Behind a gantry's lift column sit a motor, a brake, a belt and a steel bracket. They need a guard that fitters can look through.

Datum: x up the column, z forward from its back plane, y from its centre line. The column is aluminium, 170 mm wide, with M4 threads in both sides at x = 210, 345, 545 and 875, z = 8. The motor reaches back to z = -92, the bracket to -94, and the shelf that carries the motor, as wide as the column, to -97 with 14 mm corners. The deck lies at x = -20, the column's top cap at x = 1080. On the +y side a cable tray starts at z = 18.5 and a switch box at z = 19, and cables enter below x = 170 between z = -70 and -23.

It rides with the column at up to 1 m/s, in 10 to 40 °C, and is fitted at 20 °C. Build rate: 30 a year.

Seeing the belt without removing the guard calls for a clear plastic that survives knocks: smoked polycarbonate, 2 mm. It is routed flat, as a laser would char the edges, and bent hot over a form into a U, with 14 mm outside corners. At this number a form is all the tooling it needs.

The U fits the column's sides and reaches back to z = -100, which leaves 4 mm behind the bracket and 1 mm behind the shelf. Its edges lap the column to z = 18, just short of the cable tray and the switch box. It stands 2 mm off the deck and 1 mm under the cap.

Eight M4 screws hold it through flanged steel sleeves, 6 mm in 7 mm holes. Between the end screws polycarbonate outgrows aluminium by 333 x 20 x 0.000042 = 0.3 mm each way, within the 0.5 mm of play. But sleeves 2 mm long under their flanges, no longer than the sheet is thick, would pinch a sheet that comes slightly thicker, so that it can't slide. The sleeves' designer, who has them at 2 mm, is therefore asked for 2.3 mm: a sheet 10% over its thickness, at 2.2 mm, still has 0.1 mm to slide in. The +y side has a cable opening at its foot. The back has two round holes, 74 and 20 mm.

CAD program (CadQuery, mm):

```python
"""Column shroud."""

import cadquery as cq

SLEEVE_HOLE = 7
GUARD_T = 2
BODY_LENGTH = 1005
BODY_WIDTH = 170
BODY_HALF = BODY_WIDTH / 2
TAIL_T = 20
CAP_SPIGOT = 2
SHOULDER_T = 4
LIFT_WIDE = 14
LIFT_HEAD = SHOULDER_T + 2 * LIFT_WIDE + CAP_SPIGOT
COLUMN_BACK = 100
COLUMN_CORNER = 14
CHEEK_HEIGHT = 41
TOP_X = BODY_LENGTH + LIFT_HEAD + CHEEK_HEIGHT
SHROUD_LAP, SHROUD_SCREW_Z, SHROUD_SCREWS_X, SHROUD_HOLES = 18, 8, (210, 345, 545, 875), ((740, 74), (100, 20))


def make_column_shroud():
    """Smoked, over bracket, motor and belt."""
    side, foot = BODY_HALF + GUARD_T, 2 - TAIL_T
    shroud = (
        cq.Workplane("YZ", origin=(foot, 0, 0))
        .polyline([
            (-side, SHROUD_LAP), (-side, -COLUMN_BACK), (side, -COLUMN_BACK), (side, SHROUD_LAP),
            (BODY_HALF, SHROUD_LAP), (BODY_HALF, GUARD_T - COLUMN_BACK),
            (-BODY_HALF, GUARD_T - COLUMN_BACK), (-BODY_HALF, SHROUD_LAP),
        ])
        .close()
        .extrude(TOP_X - 1 - foot)
        .edges("|X").edges(">>Z[1]").fillet(COLUMN_CORNER - GUARD_T)
        .edges("|X").edges("<Z").fillet(COLUMN_CORNER)
    )

    # the cables come in here
    shroud = shroud.cut(
        cq.Workplane("XY", origin=(foot, 0, -72)).box(170 - foot, side, 72 - 21, centered=False)
    )

    for x, d in SHROUD_HOLES:
        shroud = shroud.cut(
            cq.Workplane("XY", origin=(x, 0, -COLUMN_BACK)).circle(d / 2).extrude(GUARD_T)
        )

    screws = (
        cq.Workplane("XZ")
        .pushPoints([(x, SHROUD_SCREW_Z) for x in SHROUD_SCREWS_X])
        .circle(SLEEVE_HOLE / 2)
        .extrude(side, both=True)
    )
    return shroud.cut(screws)


result = make_column_shroud()
```
